We need the bed of a small indoor linear slide, 1,000 a year. M5 bolts hold it from below, in two rows 20 apart, at spacings that vary. Take x from the motor end, y from the middle, z from the underside.

- Rail, 12 wide: x 58 to 639, underside at z 19.2; 23 M3 screws at 25 pitch from x 79, reaching 4.5 down.
- Bearing bracket: on z 20, x 34 to 57, with a tongue 6.92 wide and 0.6 deep. At x 40.5 it has a 4 mm dowel down to z 14, and M5 screws at y ±10 in loose nuts 20 × 10 × 3.9 with a 5.8 neck. An M4 × 16 screw rises to z 29.5 at x 52.
- Plates at x 0 and 640: M5 screws at y ±10, z 10, 9 deep; 2.5 mm pins at y ±17.6, z 17.6, 4 deep, free to shift 0.15.

Each loose nut pulls up with 0.92 kN.

One section along 640 mm, with nuts wanted at any spacing, calls for an extrusion. I use 6063-T6, 40 × 20, with two slots above, two below and one in each side. The slots are 6 wide with 1.6 mm lips. A nut's pull bends them with 6 × (460 / 20) × 1.25 / 1.6² = 67 MPa, against a yield of 170.

Two 4.2 mm ports run through the section, so the plates' M5 threads only need tapping, 11 deep.

The rail's seat is milled 0.8 deep and 12.1 wide, and the rail is pushed against one flank. Toward the motor it narrows to a 7 mm keyway for the tongue, which leaves the slots' lips whole over the loose nuts. The dowel's hole is reamed to 4.01 in the same set-up.

A 12 × 7 hollow leaves a spine above and below. The M4 screw's head passes through the lower one and bears under the upper. The pins get 2.8 mm holes, which give them their 0.15 mm.

CAD program (CadQuery, mm):

```python
"""Base profile."""

import math
import cadquery as cq

STROKE = 500  # of the slide's carriage, which a ball screw drives; the profile and rail are cut to suit it
OVERRUN = 3  # from each end of the stroke to the hard stop
LEAD_IN, SMALL_LEAD_IN = 0.5, 0.3  # chamfers of holes' mouths
CLOSE = 0.01
SEAT_PLAY = 0.1  # beside the rail, which is pushed against its seat's +y flank
PITCH = {1.6: 0.35, 3: 0.5, 4: 0.7, 5: 0.8, 6: 1}
CLEARANCE = {3: 3.4, 4: 4.5, 5: 5.5}
COUNTERBORE = {3: 6, 4: 7.5, 5: 9.5}
DRILL_POINT = 118
RAIL_SCREW = (3, 8)  # thread and length
FLANGE_SCREW = (5, 20)
PLATE_SCREW = (5, 12)
ANCHOR_SCREW = (4, 16)  # from inside the profile up into the bracket
BASE_W, BASE_H, BASE_R = 40, 20, 1.5
SLOT_Y = 10  # top and bottom slots and screw ports, each side of the middle
SLOT_W, SLOT_LIP = 6, 1.6
SLOT_ROOM, SLOT_WALL, SLOT_DEPTH = 10.5, 3.6, 6.1  # width under the lips, depth of its upright sides and of its floor
DIE_R = 0.4  # least corner of the extrusion
CORE_W, CORE_H, CORE_R = 12, 7, 2  # the hollow between the two spines
PORT_THREAD = 11  # tapped depth at each end
SEAT_DEPTH, SEAT_R = 0.8, 2.5  # milled seat for the rail, and its corners under the bracket
KEYWAY_W = 7  # goes on from the seat for the bracket's tongue, and leaves the slots' lips whole
DOWEL_D = 2.5
DOWEL_L = 8
DOWEL_INSET = 2.4  # they stand in the profile's upper corners
DOWEL_PLAY = 0.3  # in the profile's drilled holes: the room to set a plate in
DOWEL_ROOM = 1  # under the pin's end in the profile
BRACKET_X = 47  # the upright's face toward the motor
BRACKET_T = 10
FOOT_L = 13
FOOT_DOWEL = (4, 16)  # ISO 2338; takes the ball screw's thrust into the profile
CARRIAGE_L = 62
FLANGE_T = 10
RAIL_W = 12
RAIL_PITCH, RAIL_FIRST, RAIL_END = 25, 22, 6  # first hole from the bracket, and the least distance to the far end
RAIL_GAP = 1  # to the bracket and to the end plate
SPAN_X = BRACKET_X + BRACKET_T
NUT_OVERHANG = FLANGE_T + FLANGE_SCREW[0]  # flange and screw heads
BASE_L = SPAN_X + STROKE + 2 * OVERRUN + NUT_OVERHANG + CARRIAGE_L
SEAT_Z = BASE_H - SEAT_DEPTH
SPINE_T = (BASE_H - CORE_H) / 2
DOWELS_AT = [(side * (BASE_W / 2 - DOWEL_INSET), BASE_H - DOWEL_INSET) for side in (-1, 1)]
FOOT_X = BRACKET_X - FOOT_L / 2  # the foot's screws and dowel
ANCHOR_X = BRACKET_X + BRACKET_T / 2
RAIL_X = SPAN_X + RAIL_GAP
RAIL_HOLES_X = list(range(SPAN_X + RAIL_FIRST, BASE_L - RAIL_END, RAIL_PITCH))


def tap_drill(d):
    return round(d - PITCH[d], 1)


def turned(*points):
    """A solid of revolution about z, from its outline as (radius, z)."""
    return cq.Workplane("XZ").polyline(points).close().revolve(360, (0, 0, 0), (0, 1, 0))


def point_length(d):
    return d / 2 / math.tan(math.radians(DRILL_POINT / 2))


def drilled(d, depth):
    """A blind hole down from z = 0, with the drill's point."""
    return turned((0, 0), (d / 2, 0), (d / 2, -depth), (0, -depth - point_length(d)))


def lead_in(d, size=LEAD_IN):
    """The chamfer of a bore's mouth at z = 0, from either side."""
    return turned((0, -size), (d / 2, -size), (d / 2 + size, 0), (d / 2, size), (0, size))


def extrusion():
    """The profile as it leaves the die, along x."""
    floor = SLOT_ROOM / 2 - (SLOT_DEPTH - SLOT_WALL)
    half = [(SLOT_W / 2, 1), (SLOT_W / 2, -SLOT_LIP), (SLOT_ROOM / 2, -SLOT_LIP), (SLOT_ROOM / 2, -SLOT_WALL), (floor, -SLOT_DEPTH)]
    outline = half + [(-y, z) for y, z in reversed(half)]
    slot = cq.Workplane("YZ").polyline(outline).close().extrude(BASE_L)

    body = cq.Workplane("XY").box(BASE_L, BASE_W, BASE_H, centered=(False, True, False))
    for side in (-1, 1):
        for y, z, angle in ((side * SLOT_Y, BASE_H, 0), (side * SLOT_Y, 0, 180), (side * BASE_W / 2, BASE_H / 2, -side * 90)):
            body = body.cut(slot.rotate((0, 0, 0), (1, 0, 0), angle).translate((0, y, z)))
    body = body.edges("|X and (not ((<Y or >Y) and (<Z or >Z)))").fillet(DIE_R)
    body = body.edges("|X and ((<Y or >Y) and (<Z or >Z))").fillet(BASE_R)

    core = (
        cq.Workplane("XY", origin=(0, 0, BASE_H / 2))
        .box(BASE_L, CORE_W, CORE_H, centered=(False, True, True))
        .edges("|X")
        .fillet(CORE_R)
    )
    ports = (
        cq.Workplane("YZ", origin=(0, 0, BASE_H / 2))
        .pushPoints([(-SLOT_Y, 0), (SLOT_Y, 0)])
        .circle(tap_drill(PLATE_SCREW[0]) / 2)
        .extrude(BASE_L)
    )
    return body.cut(core).cut(ports)


base = extrusion()

# seat for the miniature 12 rail, and the keyway
seat = (
    cq.Workplane("XY", origin=(RAIL_X - SEAT_R, -SEAT_PLAY / 2, SEAT_Z))
    .box(BASE_L, RAIL_W + SEAT_PLAY, SEAT_DEPTH, centered=(False, True, False))
    .edges("|Z")
    .fillet(SEAT_R)
)
keyway = cq.Workplane("XY", origin=(0, 0, SEAT_Z)).box(RAIL_X, KEYWAY_W, SEAT_DEPTH, centered=(False, True, False))
base = base.cut(seat.union(keyway))

# tapped through the upper spine
base = base.cut(
    cq.Workplane("XY", origin=(0, 0, SEAT_Z))
    .pushPoints([(x, 0) for x in RAIL_HOLES_X])
    .circle(RAIL_SCREW[0] / 2)
    .extrude(-(SEAT_Z - BASE_H / 2))
)

# reamed for the foot's dowel
base = base.cut(
    cq.Workplane("XY", origin=(FOOT_X, 0, SEAT_Z)).circle((FOOT_DOWEL[0] + CLOSE) / 2).extrude(-SPINE_T)
)
base = base.cut(lead_in(FOOT_DOWEL[0] + CLOSE, SMALL_LEAD_IN).translate((FOOT_X, 0, SEAT_Z)))

# leads the dowel and its punch in from below
base = base.cut(
    drilled(CLEARANCE[FOOT_DOWEL[0]], BASE_H - SPINE_T + LEAD_IN)
    .rotate((0, 0, 0), (1, 0, 0), 180)
    .translate((FOOT_X, 0, 0))
)

# the anchor screw's head passes the lower spine and bears under the upper
anchor = cq.Workplane("XY", origin=(ANCHOR_X, 0, 0))
base = base.cut(anchor.circle(CLEARANCE[ANCHOR_SCREW[0]] / 2).extrude(BASE_H))
base = base.cut(
    cq.Workplane("XY", origin=(ANCHOR_X, 0, 0)).circle(COUNTERBORE[ANCHOR_SCREW[0]] / 2).extrude(SPINE_T)
)

dowel_hole = drilled(DOWEL_D + DOWEL_PLAY, DOWEL_L / 2 + DOWEL_ROOM).val()
dowel_mouth = lead_in(DOWEL_D + DOWEL_PLAY, SMALL_LEAD_IN).val()
for end in (cq.Plane((0, 0, 0), (0, -1, 0), (-1, 0, 0)), cq.Plane((BASE_L, 0, 0), (0, 1, 0), (1, 0, 0))):
    base = base.cut(
        cq.Workplane(end)
        .pushPoints([(-SLOT_Y, BASE_H / 2), (SLOT_Y, BASE_H / 2)])
        .circle(PLATE_SCREW[0] / 2)
        .extrude(-PORT_THREAD)
    )
    dowels = cq.Workplane(end).pushPoints(DOWELS_AT)
    base = base.cut(dowels.eachpoint(lambda loc: dowel_hole.moved(loc), True))
    base = base.cut(dowels.eachpoint(lambda loc: dowel_mouth.moved(loc), True))

result = base
```
